A small slider in a syringe-driven toy gripper floats 2 mm above a 2.5 mm thick handle, and this piece must keep it straight over 20 mm of travel by running in the handle's 3.0 mm slot. From the slider's front edge and underside: the slider is 23 mm long and 2.5 mm thick, with a front notch 3 mm deep and a rear slot open from 16.5 mm, both 2.65 mm wide; a 1.5 mm thumb disc at 12.5 mm dips 0.5 mm below the underside; the plunger's axis runs 5.5 mm above it, with 1 mm ribs standing at 45°; and a tie 2.5 mm wide and 1.1 mm thick passes under the slider at 19.5 mm and must stay clear of the handle. Side loads are light, children fit it without glue, and 40,000 a year cover one in use and one spare per kit.

Standing a 2.5 mm plywood piece on edge gives a long, thin runner from the same sheet as the slider. The laser cuts its whole profile, hook included.

The blade reaches 7 mm down, through the 2 mm gap and the full thickness of the handle. In front, a hook with a 2 mm lip goes over the slider. Its 3.0 mm gap leaves room to swing the piece in at an angle. At the rear a block fills the slot and rises 3.5 mm above the underside, where its two upper edges meet the 45° ribs and centre the plunger.

A notch 2.3 mm deep clears the thumb disc. The tie runs through a 3 × 2 mm hole just under the slider and pulls the piece up tight. With 0.3 mm of bow the tie hangs 1.4 mm down, so it clears the handle by 0.6 mm.

The model, in OpenSCAD:

```openscad
// Key. Stands on edge under the slider, whose underside is y = 0, and runs in the handle's guide slot.

$fn = 96;

PLY = 2.5;  // basswood plywood, as sold for model kits
PIN_LENGTH = 12;
END_PLAY = 0.15;  // at the eight pivots that carry the jaws, so that they stay free when damp swells the wood
NOTCH_WIDTH = 3;
SLIDER_LENGTH = 23;
FRONT_NOTCH_DEPTH = 3;
REAR_SLOT_X = 16.5;
DISC_SLOT_X = 12.5;
DISC_SLOT_LENGTH = 1.8;
NECK_X = 19.5;
KEY_DEPTH = 7;
KEY_CORNER_R = 1;
KEY_PLAY = 0.3;
KEY_LEAD_IN = 0.5;
HOOK_GAP = PLY + 0.5;
HOOK_LIP = 2;
HOOK_THICKNESS = 2;
DISC_NOTCH_DEPTH = 2.3;
TIE_HOLE_HEIGHT = 2;
BARREL_D = 10;
RIB_THICKNESS = 1;
TIE_BOW = 0.3;  // a tie bows under the board that it is drawn round
LAYER_GAP = END_PLAY / 2;  // on each face of the layer that turns
HANDLE_Z = PIN_LENGTH - 2 * PLY - LAYER_GAP;
SLIDER_ROOM = 2;  // the plunger carries the slider this far above the handle, which leaves 0.6 under its tie and 1 under the heads of its pins
SLIDER_Z = HANDLE_Z + PLY + SLIDER_ROOM;
SYRINGE_Z = HANDLE_Z + 2 * PLY + BARREL_D / 2;
PLUNGER_TURN = 45;  // the mounted plunger's ribs straddle the key's block, which centres it
BLOCK_HEIGHT = SYRINGE_Z - SLIDER_Z - PLY / 2 - RIB_THICKNESS / 2 / sin(PLUNGER_TURN);

post = FRONT_NOTCH_DEPTH - KEY_PLAY;
block = REAR_SLOT_X + KEY_PLAY;
top = HOOK_GAP + HOOK_THICKNESS;

// Quarter circle about (x, y), anticlockwise from the angle start
function corner(x, y, start, r = KEY_CORNER_R) =
    [for (i = [0 : $fn / 4]) [x + r * cos(start + i * 360 / $fn), y + r * sin(start + i * 360 / $fn)]];

module outline() {
    polygon(concat(
        corner(KEY_CORNER_R, -KEY_DEPTH + KEY_CORNER_R, 180),
        corner(SLIDER_LENGTH - KEY_CORNER_R, -KEY_DEPTH + KEY_CORNER_R, 270),
        [
            [SLIDER_LENGTH, BLOCK_HEIGHT],
            [block + KEY_LEAD_IN, BLOCK_HEIGHT],
            [block, BLOCK_HEIGHT - KEY_LEAD_IN],
            [block, 0],
            [post, 0],
            [post, HOOK_GAP],
            [post + HOOK_LIP, HOOK_GAP],
            [post + HOOK_LIP, top]
        ],
        corner(KEY_CORNER_R, top - KEY_CORNER_R, 90)
    ));
}

linear_extrude(PLY)
    difference() {
        outline();
        translate([DISC_SLOT_X, 0])
            square([DISC_SLOT_LENGTH, 2 * DISC_NOTCH_DEPTH], center = true);
        // The tie bears on the top of this hole, and draws the key up against the slider and the plunger
        translate([NECK_X - NOTCH_WIDTH / 2, -TIE_BOW - TIE_HOLE_HEIGHT])
            square([NOTCH_WIDTH, TIE_HOLE_HEIGHT]);
    }
```
